When a pool cleaner's pump stops, dirt must not fall back out through the suction duct. A one-way closure lies on top of each duct.

- The duct's flat top has an opening of 123 × 20.8 mm with 4 mm corners.
- Three screw holes for 2.9 mm screws lie in a row beside a long edge of the opening, 45 mm apart. Taking the middle one as datum, the opening runs from 4 to 24.8 mm away and the duct's top from −4.7 to 27.7 mm. The top is 131 mm long.
- The surrounding pipe leaves room from −10 to 33 mm, and 142 mm lengthwise.
- 17 m³/h flows upward; the closure must swing about 70° open, and fall shut by itself.
- Chlorinated water, grit and hair.
- 4,000 a year.

A hinge with a pin would collect hair and grit, so the flap itself bends. Silicone stays supple in pool water, and a 1.5 mm strip can be die-cut with outline and holes in one stroke.

The flap is 128 × 31.6 mm. It overlaps the opening by 2.5 mm at the ends and 2.2 mm at the free edge, yet stays on the duct's flat top. Three 3 mm holes hold the other long edge, and the free part is 23 mm wide.

Through the opening the water moves at 17 m³/h / (123 × 20.8 mm) = 1.8 m/s, a pressure of about 1.7 kPa. For silicone of 3 MPa stiffness, simple beam theory gives a bend well beyond the flap's own width, so the flow should lay it wide open. Its stiffness and weight bring it back.

The model, in FreeCAD:

```python
"""Intake flap.

x and y are measured from the middle of the cleaner: the datum, the middle screw hole, lies at (0, -191),
and the duct's opening lies from there toward +y. The flap's underside is at z = 0.
"""

import FreeCAD as App
import Part
from FreeCAD import Vector

INTAKE_HALF = 64
INTAKE_Y = (165, 194)
FLAP_THICK = 1.5
FLAP_SCREWS = (-45, 0, 45)
FLAP_SCREW_Y, FLAP_HOLE = 3 - INTAKE_Y[1], 3


def oblong(u0, u1, v0, v1, r, height):
    """A plate on z = 0 with rounded corners."""
    plate = Part.makeBox(u1 - u0, v1 - v0, height, Vector(u0, v0, 0))
    corners = [e for e in plate.Edges if e.BoundBox.ZLength > height / 2]
    return plate.makeFillet(r, corners)


flap = oblong(-INTAKE_HALF, INTAKE_HALF, -1.6 - INTAKE_Y[1], 1 - INTAKE_Y[0], 6, FLAP_THICK)
for x in FLAP_SCREWS:
    flap = flap.cut(Part.makeCylinder(FLAP_HOLE / 2, FLAP_THICK + 2, Vector(x, FLAP_SCREW_Y, -1)))

result = flap
Part.show(result)
```
